- Moving column of one of four screw jacks that lift 1,000 kg.
- Datum: the jack's top face. The ram's foot is at 6 when lowered and rises 60; hard stops act 3 beyond each end, the lower one on the jack's spigot.
- Inside: a bronze nut, 45 diameter and 45 long, flush with the foot. It has a 6.1 mm pocket on each side, 13 above its lower end. Its Tr30 screw reaches height 120.
- Outside: a fixed sleeve, bore 68.4 up to height 89, then a lip of 60.4 that is the upper stop. A bush of bore 60 guides from 93 to 133.
- The sleeve has an 8.2 mm slot from height 11 to 87 for an anti-turn shoulder screw (8 mm, thread M6).
- On top: a plate with its underside at 144 when lowered, and four M6 screws on a 46 circle, at 45° to the sleeve's slot.
- Loads: 4.9 kN lifting, 18 kN against a stop, 15 N m of twist, and 0.93 kN from the side at height 220 with the ram up.
- Dusty air. 600 a year.

The ram slides in a bush for years in dust, so its surface matters more than its strength. I turn it from C45, hard-chrome it, and grind the stem to 59.92.

It is 138 long, from foot to plate. A collar of 68 × 20 at the foot meets the lip after 63 mm, and the jack's spigot 3 mm below the lowered position. The nut's bore is 45 deep and ends in a shoulder that takes the lift. Above it a 32 mm bore clears the screw. The thinnest ring, round the nut above the collar, has 1,230 mm²: 18 kN gives 15 MPa.

One cross hole, 13 above the foot, is tapped M6 on both sides. One side has a 9 mm flat for the shoulder screw, and the other takes a set screw that locks the nut. Four M6 threads, 16 deep, sit in the middle of the 14 mm thick top ring.

The model, in FreeCAD:

```python
"""Ram. z = 0 is its foot, which is 6 above the jack's top face when lowered. Its collar stops on the jack below and on the sleeve's lip above; either stop bears the motor's whole push."""

import math
import FreeCAD as App
import Part
from FreeCAD import Vector

DECK_Z = 385
LOWER_Z = 162
PAD_T = 6
PAD_PROUD = 4
BUMPER_T = 3
SHELF_Z = LOWER_Z - BUMPER_T
OVERTRAVEL = 3
JACK_H = 70
JACK_SPIGOT = 3
NUT_D = 45
NUT_L = 45
HEAD_T = 10
PAD_Z = DECK_Z + PAD_PROUD - PAD_T
RAM_D, RAM_PLAY, RAM_BORE, RAM_PCD, RAM_Z = 60, 0.08, 32, 46, SHELF_Z + JACK_H + JACK_SPIGOT + OVERTRAVEL
RAM_FOOT_D, RAM_FOOT_L, RAM_SPOT_D, RAM_SPOT = 68, 20, 9, 0.4  # the stop collar, and the seat on it for the stop pin
RAM_L = PAD_Z - HEAD_T - RAM_Z
STOP_PIN_Z = RAM_Z + 13


def ring(diameter, count=4, start=45):
    return [(diameter / 2 * math.cos(a), diameter / 2 * math.sin(a)) for a in (math.radians(start + 360 * k / count) for k in range(count))]


def turned(outside, bore):
    """Round piece about z, from (diameter, z) points that both run from its lower to its upper end."""
    points = [Vector(d / 2, 0, z) for d, z in [*outside, *bore[::-1]]]
    section = Part.Face(Part.makePolygon(points + points[:1]))
    return section.revolve(Vector(0, 0, 0), Vector(0, 0, 1), 360)


def chamfered(d, z0, z1, size=0.5):
    """One diameter from z0 to z1 with both edges broken; a negative size for a bore."""
    return [(d - 2 * size, z0), (d, z0 + abs(size)), (d, z1 - abs(size)), (d - 2 * size, z1)]


RAM_TAP_DEEP, STOP_PIN_SEAT = 16, RAM_FOOT_D / 2 - RAM_SPOT
RAM_FOOT = chamfered(RAM_FOOT_D, 0, RAM_FOOT_L)
RAM_STEM = [(RAM_D - RAM_PLAY, RAM_FOOT_L), *chamfered(RAM_D - RAM_PLAY, RAM_FOOT_L, RAM_L, 1)[2:]]
RAM_INSIDE = [(NUT_D + 1, 0), (NUT_D, 0.5), (NUT_D, NUT_L), (RAM_BORE, NUT_L), (RAM_BORE, RAM_L)]

ram = turned(RAM_FOOT + RAM_STEM, RAM_INSIDE)

pin_z = STOP_PIN_Z - RAM_Z
ram = ram.cut(Part.makeCylinder(6 / 2, 2 * RAM_FOOT_D, Vector(-RAM_FOOT_D, 0, pin_z), Vector(1, 0, 0)))
ram = ram.cut(Part.makeCylinder(RAM_SPOT_D / 2, 2 * RAM_SPOT, Vector(STOP_PIN_SEAT, 0, pin_z), Vector(1, 0, 0)))

for x, y in ring(RAM_PCD):
    top = Vector(x, y, RAM_L)
    ram = ram.cut(Part.makeCylinder(6 / 2, RAM_TAP_DEEP, top, Vector(0, 0, -1)))
    ram = ram.cut(Part.makeCylinder(5 / 2, RAM_TAP_DEEP + 3, top, Vector(0, 0, -1)))

result = ram
Part.show(result)
```
